Housing for the circuit board that reads a robot's motor sensors. It rides on the turning column. Origin: middle of its back.

- Column: two M8 threads at (±45, 30) mm; the screws go in from inside the box.
- Board: 156 × 96 × 1.6 mm, on four 12 mm posts with M3 studs 5 mm long, at (±72, ±42) mm. It covers the M8 screws, whose heads with washers are 9 mm high.
- Above the board, 40 mm must stay free for plugs and leads.
- Lid: 200 × 140 × 4 mm, held by eight M4 × 12 screws at the corners and mid-sides of a 187 × 127 mm rectangle.
- Seal: a foam ring, 179 × 119 mm outside, 3 mm thick, to be squeezed by a third.
- Lid and box touch metal to metal, as a screen.
- IP65, hosed down, 0 to 45 °C. The board gives off up to 10 W.
- 500 a year.

At 500 a year a die would hardly pay, so the box is milled from a block of 6061-T6. Aluminium screens the board and carries its 10 W into the column.

The pocket is 168 × 108 mm, 6 mm clear of the board on every side, and 58 mm deep. Posts and board use 13.6 mm of that, which leaves 44 mm above.

The walls are 16 mm thick because they must hold both the seal and the lid's screws. A rebate 2 mm deep takes the foam on the inner side. The M4 threads stand outside it and end blind, so water that reaches a screw goes no further.

The floor is 9 mm. The four M3 holes end inside it, and only the two 9 mm holes for the M8 screws go through. Those are closed by sealing washers. The contact faces are masked from the powder coat.

The part in CadQuery (millimetres):

```python
"""Converter box."""

import math
import cadquery as cq

REBATE_DEPTH = 2
SIZE = (200, 140, 67)
ROOM = (168, 108)
REBATE = (179, 119, 10)
WALL = 9
STUD = 5
POSTS = (144, 84)
SCREWS = (187, 127)
FEET = [(-45, 30), (45, 30)]

PITCH = {3: 0.5, 4: 0.7}
CLEAR = {8: 9}
POINT = math.tan(math.radians(31)) / 2  # length of a 118 degree drill's point, in diameters


def grid(a, b):
    return [(i * a / 2, j * b / 2) for i, j in ((-1, -1), (1, -1), (1, 1), (-1, 1))]


def oblong(a, b, r, z, height):
    """An upright block with rounded corners, standing at z."""
    return cq.Workplane("XY", origin=(0, 0, z)).rect(a, b).extrude(height).edges("|Z").fillet(r)


def tapped(z, points, m, thread):
    """What tapped holes take away, going down from z."""
    d = m - PITCH[m]
    depth = thread + 2 * PITCH[m]
    tool = (
        cq.Workplane("XZ")
        .polyline([(0, -depth - POINT * d), (d / 2, -depth), (d / 2, -thread), (m / 2, -thread), (m / 2, 0), (0, 0)])
        .close()
        .revolve(360, (0, 0, 0), (0, 1, 0))
        .val()
    )
    return (
        cq.Workplane("XY", origin=(0, 0, z))
        .pushPoints(points)
        .eachpoint(lambda loc: tool.moved(loc), useLocalCoordinates=True)
    )


# corners and middles of the sides
LID_SCREWS = grid(*SCREWS) + [(0, -SCREWS[1] / 2), (SCREWS[0] / 2, 0), (0, SCREWS[1] / 2), (-SCREWS[0] / 2, 0)]

feet = cq.Workplane("XY").pushPoints(FEET).circle(CLEAR[8] / 2).extrude(WALL)

result = (
    oblong(*SIZE[:2], 8, 0, SIZE[2])
    .cut(oblong(*ROOM, 10, WALL, SIZE[2]))
    .cut(oblong(*REBATE, SIZE[2] - REBATE_DEPTH, REBATE_DEPTH))
    .cut(tapped(SIZE[2], LID_SCREWS, 4, 10))
    .cut(tapped(WALL, grid(*POSTS), 3, STUD + 1))
    .cut(feet)
)
```
